One lid has to cover both the pot and the cup of a backpacking set. It lies loose, and steam must be able to lift it and escape.

Measure from the seat, z = 0. Both mouths have a 104.6 mm bore, and the rim is at z = +3.5. The seat is flat from R51.0 to R51.6 in the cup and from R49.3 to R51.6 in the pot. The cup's bore below it is 99.9 mm.

A silicone grip goes through the lid's centre. It has a disc 45 mm across and 1.2 mm thick on top, a neck 16.5 mm across and 1.4 mm long, and a folding 19 mm button below. The neck should be squeezed lightly.

Packed gas canisters reach up to z = 0. The lid may rise to z = +25 and weigh 20 g. It meets boiling water and acid food, and coatings are barred. Quantity: 30,000 a year.

The narrow cup seat settles the edge. A turned-down lip, 103 mm across and 0.35 mm thick, stands on the flat of both seats when centred, with 0.8 mm of play a side. Pushed fully aside, it still overlaps the cup's bore by 0.75 mm. Nothing clamps it, so steam can lift it.

The lid is drawn from 0.35 mm titanium sheet, which needs no coating; 106 cm² of it weighs 17 g. From the lip a narrow flange leads to a skirt and a crown 9.5 mm above the seat. These steps stiffen the thin sheet. All bends are at least twice its thickness inside.

A dish in the crown, 1.5 mm deep, takes the grip's disc just below the surface. The central hole is 16 mm, so it squeezes the neck by 0.25 mm a side. Its edge is plunged 1.2 mm down into a collar, whose rounded mouth guides the button in and bears on the neck. That leaves 0.2 mm of end play between collar and button.

CAD program (FreeCAD, mm):

```python
"""Lid. Crown with a dish and a collar for the tab, and a narrow flange whose turned-down lip stands on the seat."""

import math

import FreeCAD as App
import Part
from FreeCAD import Vector

SHEET = 0.35
STEP_FILLET = 2 * SHEET
LID_R, LID_H, LIP_H = 51.5, 9.5, 4
CROWN_R, CROWN_FILLET = 49, 2
DISH_R, DISH_DEPTH, DISH_SLOPE, DISH_FILLET = 23, 1.5, 2.5, 2
LID_HOLE_D, COLLAR_H = 16, 1.2  # the hole's edge is plunged, so that the tab bears on a radius
HALF = SHEET / 2
TAB_Z = LID_H - DISH_DEPTH


def side(corners, radii, shift):
    """Ends of the lines and arcs of one side of the sheet, at shift from its middle, with a point midway on each arc."""
    points = [Vector(x, 0, z) for x, z in corners]
    along = [(q - p).normalize() for p, q in zip(points, points[1:])]
    across = [Vector(-d.z, 0, d.x) * shift for d in along]
    ends = [points[0] + across[0]]
    for i, radius in enumerate(radii):
        half_angle = along[i].getAngle(along[i + 1]) / 2
        setback = radius * math.tan(half_angle)
        inward = (along[i + 1] - along[i]).normalize()
        middle = points[i + 1] + inward * (radius / math.cos(half_angle) - radius)
        ends.append(points[i + 1] - along[i] * setback + across[i])
        ends.append(middle + (across[i] + across[i + 1]).normalize() * abs(shift))
        ends.append(points[i + 1] + along[i + 1] * setback + across[i + 1])
    ends.append(points[-1] + across[-1])
    return ends


def pressing(corners, radii):
    """A round shell. The middle of its sheet runs outward through corners."""
    upper, lower = side(corners, radii, HALF), side(corners, radii, -HALF)
    profile = []
    for ends, following in ((upper, lower[-1]), (lower[::-1], upper[0])):
        profile.append(Part.LineSegment(ends[0], ends[1]))
        for arc_start, middle, arc_end, line_end in zip(ends[1::3], ends[2::3], ends[3::3], ends[4::3]):
            profile.append(Part.Arc(arc_start, middle, arc_end))
            profile.append(Part.LineSegment(arc_end, line_end))
        profile.append(Part.LineSegment(ends[-1], following))
    face = Part.Face(Part.Wire([curve.toShape() for curve in profile]))
    return face.revolve(Vector(0, 0, 0), Vector(0, 0, 1), 360)


collar, dish, crown = LID_HOLE_D / 2 + HALF, TAB_Z - HALF, LID_H - HALF
skirt, brim, lip = CROWN_R - HALF, LIP_H - HALF, LID_R - HALF
corners = [(collar, TAB_Z - COLLAR_H), (collar, dish), (DISH_R, dish), (DISH_R + DISH_SLOPE, crown),
           (skirt, crown), (skirt, brim), (lip, brim), (lip, 0)]
radii = [STEP_FILLET + HALF, DISH_FILLET, DISH_FILLET, CROWN_FILLET - HALF, STEP_FILLET + HALF, STEP_FILLET + HALF]

result = pressing(corners, radii)
Part.show(result)
```
